This wheel pulls a welding carriage along a slotted steel band, 1.9 mm thick. The slots are 5.2 mm along the band and 17 mm across it, with round ends, at a pitch of 10 mm. The wheel's axis is fixed 19.8 mm above the band's mid-plane. The carriage's rollers stand 100 mm apart along the band, and on work curved to a radius of 900 mm the band between them moves up to 1.39 mm nearer or further. A ceiling 23 mm above the axis limits the radius.

The wheel turns freely on a 10 mm shaft, in a bush 14 mm in outside diameter and 10 mm long that is pressed into it. A sliding collar beside it drives it by three 4 mm pins with 90° points, blunted to 0.8 mm, evenly spaced at 11.5 mm radius and standing out 5 mm. They must engage wherever the carriage has stopped. The pull is 350 N, with peaks of 500 N, in grit and weld dust. Yearly need: 200.

Twelve teeth at 10 mm pitch roll on a 19.1 mm radius, which suits the given axis height. The wheel is 44 mm across. On a flat band its tips reach 2.2 mm past the mid-plane. With the band 1.39 mm further off they reach 0.81 mm past it. That is 0.14 mm short of its underside, but a tooth that points straight down still stands 1.76 mm deep in the slot. When two teeth stand 15° to either side, each is 22 × cos 15° − (19.8 + 1.39 − 0.95), or 1.0 mm, deep.

Each tooth is 4.6 mm wide, with 0.6 mm of play in the slot, and each flank is one arc of 4.5 mm radius. The 10 mm face fits the slot's 11.8 mm straight part. Contact stress is 0.418 × √(350 × 200,000 / (10 × 4.5)), a little over 500 MPa, so the wheel is milled from 42CrMo4 and hardened.

For the clutch there are twelve 4.2 mm holes at 11.5 mm radius. Neighbouring holes are 5.95 mm apart and their countersinks are 6.2 mm wide, so they meet. A pointed pin finds no flat to rest on and slides into a hole. Only its own blunt tip can stand on the crest between two holes, at about one stop in seven; the collar's spring then pushes it in once the drive turns. The tooth roots have 1.7 mm fillets.

CAD program (CadQuery, mm):

```python
"""Sprocket."""

import math
import cadquery as cq

LEAD_IN = 0.4  # chamfer at the mouth of a seat
DRILL_POINT = 0.3  # height of a 118 degree point, in diameters

TEETH, TOOTH_W, FLANK_R, FLANK_AT, ROOT_FILLET = 12, 4.6, 4.5, 19.2, 1.7
SPROCKET_D = 44
SPROCKET_ROOT = 32
SPROCKET_W = 10
SPROCKET_BORE = 14
DOG_R = 11.5
DOG_OUT = 5
DOG_HOLE, DOG_SINK = 4.2, 6.2
DOG_PLACES = [(DOG_R * math.cos(math.tau * k / TEETH), DOG_R * math.sin(math.tau * k / TEETH)) for k in range(TEETH)]

# each flank is one arc, centred beyond the middle of the tooth
flank_off = FLANK_R - TOOTH_W / 2
heel_x = FLANK_AT - math.sqrt(FLANK_R**2 - flank_off**2)
tip_r = SPROCKET_D / 2
centre_r = math.hypot(FLANK_AT, flank_off)
tip_angle = math.acos((centre_r**2 + tip_r**2 - FLANK_R**2) / (2 * centre_r * tip_r)) - math.atan2(flank_off, FLANK_AT)
tip_x, tip_y = tip_r * math.cos(tip_angle), tip_r * math.sin(tip_angle)

tooth = (
    cq.Workplane("XY")
    .moveTo(heel_x, 0)
    .threePointArc((FLANK_AT, -TOOTH_W / 2), (tip_x, -tip_y))
    .threePointArc((tip_r, 0), (tip_x, tip_y))
    .threePointArc((FLANK_AT, TOOTH_W / 2), (heel_x, 0))
    .close()
    .extrude(SPROCKET_W)
)

sprocket = cq.Workplane("XY").circle(SPROCKET_ROOT / 2).extrude(SPROCKET_W)
for k in range(TEETH):
    sprocket = sprocket.union(tooth.rotate((0, 0, 0), (0, 0, 1), 360 / TEETH * k))

sprocket = (
    sprocket.edges("|Z")
    .filter(lambda edge: math.hypot(edge.Center().x, edge.Center().y) < FLANK_AT - 2)
    .fillet(ROOT_FILLET)
    .faces(">Z")
    .workplane(origin=(0, 0, 0))
    .cskHole(SPROCKET_BORE, SPROCKET_BORE + 2 * LEAD_IN, 90)
)

# countersunk blind hole for a dog, with its drill point
dog_depth = DOG_OUT + 0.5
dog_hole = (
    cq.Workplane("XZ")
    .polyline([
        (0, 0),
        (DOG_SINK / 2, 0),
        (DOG_HOLE / 2, (DOG_HOLE - DOG_SINK) / 2),
        (DOG_HOLE / 2, -dog_depth),
        (0, -dog_depth - DRILL_POINT * DOG_HOLE),
    ])
    .close()
    .revolve(360, (0, 0), (0, 1))
)
for x, y in DOG_PLACES:
    sprocket = sprocket.cut(dog_hole.translate((x, y, SPROCKET_W)))

result = sprocket
```
